- Inner half of a toy robot's right lower leg. An outer half closes it at the leg's middle plane.
- Datum: ankle axis at that plane; inboard is toward the robot's middle.
- Ankle: the foot's cheek is 20.5 inboard, in a recess of R16.4. Its 8.28 bore runs from 17.5 to 20.5.
- Knee axis: 78 up, 6 forward. The thigh's end is R18.5, its face 15 inboard, with an 8.8 bore.
- A link 8 wide swings on a 3 x 24 dowel, 76.5 up, 20.5 back. Another link and wires pass inside.
- A front plate hangs by two 3.15 eyes: 55.5 up, 28.7 forward, and 40.7 up, 26.7 forward. It is 31 high, 28 wide at its top, which is 61.5 up, and 20 wide at its foot. Its back is 3.4 behind the shin's front.
- The outer half has a lip 0.85 x 1.0, and 5.4 screw posts that end 6 outboard on the knee axis, and 5 outboard at 38 up, 5 forward. The screws are pan-head tapping screws 2.6 x 8, with heads 4.9 across.
- Load: 27 N at this side of the ankle.
- 100,000 a year.

This is a show surface with two pivots, so it is an ABS moulding with 1.8 walls that leaves its mould inboard, without slides.

At the knee, the tube that houses the closing screw doubles as the journal. It runs on through the thigh's bore and past the middle plane to meet the outer post. It is 8.2 across at its tip and about 8.6 in the 8.8 bore.

The ankle cap is a cup of R16 whose rim stays 0.25 off the foot's cheek. From its floor a hollow 8 mm peg reaches into the foot's bore. The load acts 15 mm from the peg's root: 27 × 15.2 / 50 mm³ = 8 MPa. The same 410 N mm bends the cap's 1.8 floor harder. As a plate held at R11.7 round the peg, with a factor of 2.1, it sees 2.1 × 410 / (11.7 × 1.8²) = 23 MPa. ABS yields at about 40, so it holds.

The link's dowel is pressed into a 2.96 bore here, so the leg can be stacked on this half and the outer half slipped over. Two 3 mm pegs carry the plate's eyes, and a ledge backs the plate. The rim has a rebate for the lip. Edges where the mould shuts under the caps lean 3°.

CAD program (build123d, mm):

```python
"""Shin inner right.

The origin is at the leg's middle plane, 43 below the ankle axis and 7 forward of it; z is up and -y is forward.
The part is drawn for the left leg, with inboard toward -x, and mirrored at the end.
"""

from functools import cache
from math import atan2, copysign, cos, dist, radians, sin, tan
from build123d import *

X, Y, Z = Vector(1, 0, 0), Vector(0, 1, 0), Vector(0, 0, 1)
INNER = -X
CUT = Mode.SUBTRACT
WALL = 1.8
DRAFT = 1.0
CORE_DRAFT = 0.6
ROOT = 0.5
SHUT_OFF = 3  # the lean of free edges along which the mould's halves shut on each other
PLAY = 0.25  # between moulded faces that run on each other
PILOT_MOUTH = 2.15
CLEAR_D = 2.9
POST_D = 5.4
WELL_D = 5.6
WELL_WALL = 1.3
WELL_FLOOR, SPIGOT = 1.8, 1.0  # the floor under a screw's head, and how deep the post enters below it
LEAD_IN, LAND = 0.3, 2.8  # the chamfer on posts, sockets, pins and bores; how much of a bore goes without draft
LIP_W, LIP_H, LIP_PLAY = 0.85, 1.0, 0.1  # the lip along a seam, which enters a rebate in the other half


def sym(half):
    """An outline that is symmetric about its second axis, from its right half."""
    return [*half, *((-a, b) for a, b in reversed(half) if a)]


def rect(a0, a1, b0, b1):
    return [(a0, b0), (a1, b0), (a1, b1), (a0, b1)]


def across(way, point=(0, 0), level=0.0):
    """The plane square to way, level along it, with its origin on point: (y, z), (x, z) or (x, y)."""
    origin = list(point)
    origin.insert([abs(v) for v in way].index(1), 0)
    return Plane(Vector(origin) + way * level, x_dir=Y if way.X else X, z_dir=way)


def sloping(edge, z):
    """The plane of a limb's front, from two points (y, z) down its middle, with its origin at the height z."""
    (y0, z0), (y1, z1) = edge
    return Plane((0, y0 + (y1 - y0) * (z - z0) / (z1 - z0), z), x_dir=X, z_dir=(0, z1 - z0, y0 - y1))


def bounds(side=(), front=(), plan=(), bevels=(), twin="", **_):
    """The planes (outward normal, distance) round a convex body: its outlines (y, z), (x, z) and (x, y), and bevels through three points, repeated across twin."""
    planes, middle = [], [0, 0, 0]
    for outline, (i, j) in ((side, (1, 2)), (front, (0, 2)), (plan, (0, 1))):
        if outline:
            middle[i], middle[j] = (sum(p[k] for p in outline) / len(outline) for k in (0, 1))
        for p, q in zip(outline, [*outline[1:], *outline[:1]]):
            normal, point = [0, 0, 0], [0, 0, 0]
            normal[i], normal[j], point[i], point[j] = q[1] - p[1], p[0] - q[0], *p
            planes.append((Vector(normal), Vector(point), Vector(middle)))
    for corners in bevels:
        a, b, c = map(Vector, corners)
        planes.append(((b - a).cross(c - a), a, Vector(middle)))
    planes = [(n.normalized() * copysign(1, n.dot(p - m)), p) for n, p, m in planes]
    planes = [(n, n.dot(p)) for n, p in planes]
    for axis in twin:
        flip = X if axis == "x" else Y
        planes += [(n - flip * 2 * n.dot(flip), d) for n, d in planes[-len(bevels):]]
    return planes


def facets(form, way, inset=0.0, level=0.0, past=0.0):
    """A faceted body with edges of radius r, from its parting at level toward way. Faces that run along way get their draft; inset moves all faces in, and leaves a radius of half that wall at least."""
    lean, radius = radians(form.get("draft", DRAFT)), max(form.get("r", 0) - inset, inset / 2)
    radius = radius if radius > 0.55 and form.get("r") else 0
    planes = [(-way, past + radius + 1 - level)]
    for normal, reach in bounds(**form):
        rise = normal.dot(way)
        flat = normal - way * rise
        if rise < abs(sin(lean)):
            if flat.length < 0.2:
                continue
            reach = (reach - rise * level) / flat.length * cos(lean) + level * sin(lean)
            normal = flat.normalized() * cos(lean) + way * sin(lean)
        if all((normal - n).length > 1e-6 or reach - inset - radius < d - 1e-6 for n, d in planes):
            planes.append((normal, reach - inset - radius))
    body = Solid.make_box(1200, 1200, 1200, Plane((-600, -600, -600)))
    for normal, reach in planes:
        body = body.split(Plane(normal * reach, z_dir=normal), Keep.BOTTOM)
    if radius:
        body = body.offset_3d([], radius, kind=Kind.ARC)
    return body.split(across(way, level=level - past), Keep.TOP)


def turned(plane, profile, radius=0.0):
    """A body of revolution about the plane's normal, from (radius, height) points; radius rounds its outer corners."""
    face = Face(Wire.make_polygon([(r, 0, h) for r, h in profile]))
    if radius:
        face = face.fillet_2d(radius, [v for v in face.vertices() if any(dist((v.X, v.Z), p) < 1e-6 for p in profile[2:-1])])
    return plane.location * Solid.revolve(face, 360, Axis.Z)


def peg(plane, d, start, end, draft=0.0):
    """A round along the plane's normal: d across at start, and wider by its draft toward end."""
    return turned(plane, [(0, start), (d / 2, start), (d / 2 + abs(end - start) * tan(radians(draft)), end), (0, end)])


def drum(way, point, sizes, inset=0.0, past=0.0):
    """A round cap from the parting toward way. sizes: radius, where its cone begins, radius and height of its face."""
    radius, knee, face, height = sizes
    lean, ease = tan(radians(DRAFT)), inset * tan(atan2(radius - face, height - knee) / 2)
    profile = [(0, -past), (radius - inset + past * lean, -past), (radius - inset - knee * lean, knee - ease), (face - inset * 0.45, height - inset), (0, height - inset)]
    if inset and height - knee < inset:  # inside a short cone there is one corner only
        profile[2:4] = [(radius - inset - (height - inset) * lean, height - inset)]
    return turned(across(way, point), profile, inset / 2 if inset else 1)


def sketch(outline, way, level=0.0):
    """A face square to way from corners (a, b) or (a, b, radius)."""
    spots = [across(way, corner[:2], level).origin for corner in outline]
    face = Face(Wire.make_polygon(spots))
    for spot, corner in zip(spots, outline):
        if len(corner) > 2 and corner[2] > 0:
            face = face.fillet_2d(corner[2], [v for v in face.vertices() if (Vector(v) - spot).length < 1e-6])
    return face if face.normal_at().dot(way) > 0 else -face


def shrunk(outline, by):
    """A convex outline with its sides moved in, and its radii smaller."""
    turn = copysign(1, sum(p[0] * q[1] - q[0] * p[1] for p, q in zip(outline, [*outline[1:], outline[0]])))
    inward = [Vector(p[1] - q[1], q[0] - p[0]).normalized() * turn for p, q in zip(outline, [*outline[1:], outline[0]])]
    moves = [(a + b) * (by / (1 + a.dot(b))) for a, b in zip([inward[-1], *inward], inward)]
    return [(p[0] + m.X, p[1] + m.Y, *(max(r - by, 0.8) for r in p[2:])) for p, m in zip(outline, moves)]


def prism(outline, way, start, end, draft=0.0):
    """An outline drawn at start and extruded along way to end, narrowing by its draft."""
    face, run = sketch(outline, way, start), way * (end - start)
    return Solid.extrude_taper(face if end > start else -face, run, draft) if draft else Solid.extrude(face, run)


def block(way, x, y, z, draft=DRAFT, level=0.0, past=1.0):
    """A box on the parting that narrows toward way, for a notch."""
    return facets(dict(front=rect(*x, *z), side=rect(*y, *z), draft=draft), way, level=level, past=past)


def rim_gap(way, x, y, z):
    """An opening in the rim of the half that leaves toward way. It is true to size at its floor, and its edges lean."""
    deep = max(v * (way.X + way.Y + way.Z) for v in (x if way.X else y if way.Y else z))
    return block(way, x, y, z, SHUT_OFF, deep, deep + 1)


def pin(plane, d, tip, root, draft=0.0):
    """A peg with a lead-in at its tip."""
    lead = copysign(LEAD_IN, root - tip)
    return turned(plane, [(0, tip), (d / 2 - LEAD_IN, tip), (d / 2, tip + lead), (d / 2 + abs(root - tip) * tan(radians(draft)), root), (0, root)])


def post(way, point, top, reach=60.0, deep=20.5, d=POST_D):
    """A screw post on the half that leaves toward way, from the level top to the wall, with its pilot hole cored deep."""
    lean = tan(radians(CORE_DRAFT))
    hole = [(0, top + deep), (PILOT_MOUTH / 2 - (deep - 0.5) * lean, top + deep), (PILOT_MOUTH / 2, top + 0.5), (PILOT_MOUTH / 2 + 0.25, top)]
    return turned(across(way, point), [*hole, (d / 2 - LEAD_IN, top), (d / 2, top + LEAD_IN), (d / 2 + (reach - top) * lean, reach), (0, reach)])


def well(way, point, seat):
    """The boss round a sunk screw head, with the socket in which the other half's post ends at the level seat."""
    bore, outer, tip = POST_D / 2 + 0.1, WELL_D / 2 + WELL_WALL, seat - SPIGOT
    return turned(across(way, point), [(0, seat), (bore, seat), (bore, tip + LEAD_IN), (bore + LEAD_IN, tip), (outer - LEAD_IN, tip), (outer, tip + LEAD_IN), (outer + (60 - seat) * tan(radians(0.5)), 60), (0, 60)])


def bores(way, screws):
    """The holes through which screws (a, b, seat) are driven from way."""
    return [peg(across(way, (a, b)), WELL_D, seat + WELL_FLOOR, 70, 0.5) for a, b, seat in screws]


def new_corners(part, way, level=0.0):
    """The edges that a builder's last step made, beyond the parting."""
    return [edge for edge in part.edges(Select.NEW) if max((edge @ t).dot(way) for t in (0, 0.5, 1)) > level + ROOT]


def hollowed(body, room, way, wells=(), posts=(), ribs=(), level=0.0, free=(), rooted=()):
    """A half shell: its body less its room, in which ribs, and the wells and posts (a, b, seat) of the screws that close it, stand on the wall.

    free: the screws whose bosses stand clear of other walls, and have a radius at the root. rooted: further ribs and bosses that have it.
    """
    closing = {screw: well(way, screw[:2], screw[2]) for screw in wells} | {screw: post(way, screw[:2], -screw[2]) for screw in posts}
    rooted = [*(closing.pop(screw) for screw in free), *rooted]
    plain = [*closing.values(), *ribs]
    beyond = [boss.split(across(way, level=level), Keep.BOTTOM) for boss in (*rooted, *plain) if min(Vector(v).dot(way) for v in boss.vertices()) < level - 0.01]
    with BuildPart() as hollow:
        add(room)
        if rooted:
            add(rooted, mode=CUT)
            fillet(new_corners(hollow, way, level), ROOT)
        if plain:
            add(plain, mode=CUT)
    with BuildPart() as shell:
        add(body)
        add(hollow, mode=CUT)
        if beyond:
            add(beyond)
        if wells:
            add([*bores(way, wells), *(peg(across(way, (a, b)), CLEAR_D, seat - 0.5, seat + WELL_FLOOR + 0.5) for a, b, seat in wells)], mode=CUT)
    return shell.part


def widened(outline, by):
    """The face inside a closed wire that is moved out all round."""
    def plain(edge):
        count = 4 + int(edge.length)
        return Edge.make_spline([edge @ (k / count) for k in range(count + 1)]) if edge.geom_type == GeomType.OFFSET else edge
    return Face(Wire([plain(edge) for edge in outline.offset_2d(by).edges()]))


def lapped(half, room, way, lip, level=0.0, without=(), inside=LIP_PLAY / 2, high=LIP_H):
    """A half shell with a lip along the inner edge of its rim, or with the rebate that takes the other half's lip and runs out inside the wall. without: where the seam is a plain butt."""
    on_parting = lambda shape: [face for face in shape.faces().filter_by(Axis((0, 0, 0), way)) if abs(face.center().dot(way) - level) < 1e-4]
    edge = max(on_parting(room.split(across(way, level=level), Keep.TOP)), key=lambda face: face.area).outer_wire()
    band = widened(edge, LIP_W) - Face(edge) if lip else widened(edge, LIP_W + LIP_PLAY) - widened(edge, -inside)
    band = Sketch(band.faces()) - without if without else band
    with BuildPart() as shell:
        add(half)
        if lip:
            add([Solid.extrude(face, -way * high) for face in (Sketch(on_parting(half)) & band).faces() if face.area > 2 * LIP_W])
        else:
            add([Solid.extrude(face, way * (high + LIP_PLAY)) for face in band.faces()], mode=CUT)
    return shell.part


KNEE = (1, 121)
ANKLE = (7, 43)
KNEE_TONGUE, KNEE_CAP, ANKLE_CAP = (18.5, 13.5, 17, 15), (15, 22, 9.5, 27.5), (16, 33, 12.5, 36)
SHIN_FRONT = [(-31, 112), (-22.8, 50)]
SHIN = dict(side=[SHIN_FRONT[0], (14, 111), (36.5, 92), (32, 40), (-21.5, 40)], front=sym([(18.5, 112), (27.5, 90), (22.5, 40)]), r=2.2, twin="x",
            bevels=[((17, -27, 112), (26.5, -12, 91), (15, -21, 50)), ((0, *SHIN_FRONT[0]), (17, -28.5, 112), (0, *SHIN_FRONT[1])), ((27.5, 26, 90), (23.5, 24, 50), (17, 36.5, 92))])
CALF = dict(side=[(0, 109), (26, 109), (39.5, 94), (35, 40), (0, 40)], front=rect(-9, 9, 40, 112), r=2.2)
SHIN_EDGE = dict(side=[(-40, 55.5), (-10, 49.5), (45, 55.7), (45, 130), (-40, 130)], front=rect(-40, 40, 30, 140), draft=SHUT_OFF)  # the skirt's edge leans from the seam
KNEE_LUG = dict(side=[(8, 124), (27, 125.5), (32.5, 122), (32.5, 113), (26, 101), (8, 101)], front=rect(-14.5, 14.5, 95, 130), r=3)
LINK_FOOT = (27.5, 119.5)
LINK_W = 8
PIN_D = 3
DOWEL_L = 24
SHIN_SCREWS = [(*KNEE, -6), (2, 81, -5)]
FOOT_CHEEK, ANKLE_PEG = 20.5, 8  # the flat that runs under the ankle cap, and the cap's journal
SHIN_PLATE = dict(outline=[(-14, 0), (-10, -31), (10, -31), (14, 0)], back=-3.4, gap=0.55, pegs=[(-7, -7.5), (-22, -7.5)], at=sloping(SHIN_FRONT, 104.5))


def lumps(forms, way, inset=0.0, level=0.0):
    return [facets(form, way, inset, level, past=2 if inset > 0 else 0) for form in forms]


@cache
def shin_body(side, inset=0.0):
    way, past = X * side, 2 if inset else 0
    with BuildPart() as body:
        add(lumps([SHIN, CALF, KNEE_LUG], way, inset))
        if not inset:
            add(facets(SHIN_EDGE, way, past=1), mode=Mode.INTERSECT)
        add([drum(way, KNEE, KNEE_CAP, inset, past), drum(way, ANKLE, ANKLE_CAP, inset, past)])
    return body.solid()


def socket(way, point, width):
    """The boss that holds one end of a dowel, on which a link of this width swings. The dowel is pressed to the floor of the inner half's, and slips into the outer half's."""
    start, mouth = width / 2 + PLAY, PIN_D / 2 + 0.08
    bore, floor = (PIN_D / 2 - 0.02, DOWEL_L / 2) if way == INNER else (PIN_D / 2 + 0.02, DOWEL_L / 2 + 0.3)
    return turned(across(way, point), [(mouth + 0.5, start), (3.4, start), (3.9, 40), (0.9, 40), (1, floor), (bore, floor), (bore, floor - LAND), (mouth, start + 0.5)])


def cap_slot(way, point, width, face):
    """The slot across the face of a round cap."""
    return prism(rect(point[0] - 30, point[0] + 30, point[1] - width / 2, point[1] + width / 2), way, face - 0.8, face + 2, -25)


def slot_backing(way, point, width, face):
    """Keeps the wall's thickness under that slot."""
    return prism(rect(point[0] - 30, point[0] + 30, point[1] - width / 2 - 1, point[1] + width / 2 + 1), way, face - 0.7 - WALL, face, -25)


def behind_plate(plate, spare):
    """The stretch of a limb's seam that its front plate covers."""
    return plate["at"].location * prism(rect(-5, 5, min(corner[1] for corner in plate["outline"]) - spare, spare), Z, -8, 5)


def plate_seat(plate, way):
    """What holds a front plate in the half that leaves toward way: the ribs behind it, which are its ledge and the inner half's pegs, and its opening."""
    outline, place, back = [corner[:2] for corner in plate["outline"]], plate["at"].location, plate["back"] - 0.15
    low = min(v for _, v in outline)
    ledge = facets(dict(plan=rect(-40, 40, low - 1.6, 1.6), side=rect(-99, 99, back - 1.3, 9), draft=-0.5), way)
    pegs = [pin(across(way, spot), 3, -2.5, 30, 0.5) for spot in plate["pegs"] if way == INNER]
    pocket = facets(dict(plan=[(x and x + copysign(0.15, x), v + (plate["gap"] if v > low / 2 else -0.3)) for x, v in outline], side=rect(-99, 99, back, 9), draft=0.5), way, past=2)
    window = facets(dict(plan=shrunk(outline, 1.5), side=rect(-99, 99, back - 2, 0), draft=0.5), way, past=2)
    return [place * rib for rib in (ledge - window, *pegs)], place * (pocket + window)


def shin_recesses(side):
    return [cap_slot(X * side, ANKLE, 5, ANKLE_CAP[3]), *bores(INNER, SHIN_SCREWS if side < 0 else [])]


def shin_openings(side):
    """The rooms for the thigh's tongue, for the foot and for the knee link."""
    way, half = X * side, LINK_W / 2 + PLAY
    rounds = [peg(across(way, axis), 2 * radius + 1, face + PLAY, -1, SHUT_OFF) for axis, radius, face in ((KNEE, KNEE_TONGUE[0], KNEE_TONGUE[3]), (ANKLE, ANKLE_CAP[0], FOOT_CHEEK))]
    return [*rounds, rim_gap(way, (-half, half), (15, 40), (LINK_FOOT[1] - 4.2, 135))]


@cache
def shin_half(side):
    way, screws = X * side, {"wells" if side < 0 else "posts": SHIN_SCREWS}
    with BuildPart() as walls:
        add(shin_body(side))
        add(shin_openings(side), mode=CUT)
    plate_ribs, plate_opening = plate_seat(SHIN_PLATE, way)
    with BuildPart() as shin:
        add(hollowed(walls.part, shin_body(side, WALL), way, ribs=[socket(way, LINK_FOOT, LINK_W), slot_backing(way, ANKLE, 5, ANKLE_CAP[3]), *plate_ribs], free=SHIN_SCREWS, **screws))
        seat = SHIN_SCREWS[0][2]
        journal = well(way, KNEE, seat) if side < 0 else post(way, KNEE, -seat)
        add(journal.split(across(way, level=KNEE_CAP[1]), Keep.BOTTOM))  # runs on through the thigh's tongue
        add(pin(across(way, ANKLE), ANKLE_PEG, FOOT_CHEEK - 5, ANKLE_CAP[3] - 1.2, 0.5) - peg(across(way, ANKLE), 5.2, FOOT_CHEEK - 5.1, ANKLE_CAP[3], -0.5))
        add([plate_opening, *shin_recesses(side)], mode=CUT)
        if side < 0:
            add(peg(across(way, KNEE), CLEAR_D, seat - 1, seat + 3), mode=CUT)
    return lapped(shin.part, shin_body(side, WALL), way, lip=side > 0, without=behind_plate(SHIN_PLATE, 1.8 + side * LIP_PLAY), inside=0.25)


piece = shin_half(-1)

with BuildPart() as other:
    add(piece)
    mirror(about=Plane.YZ, mode=Mode.REPLACE)

result = other.part
```
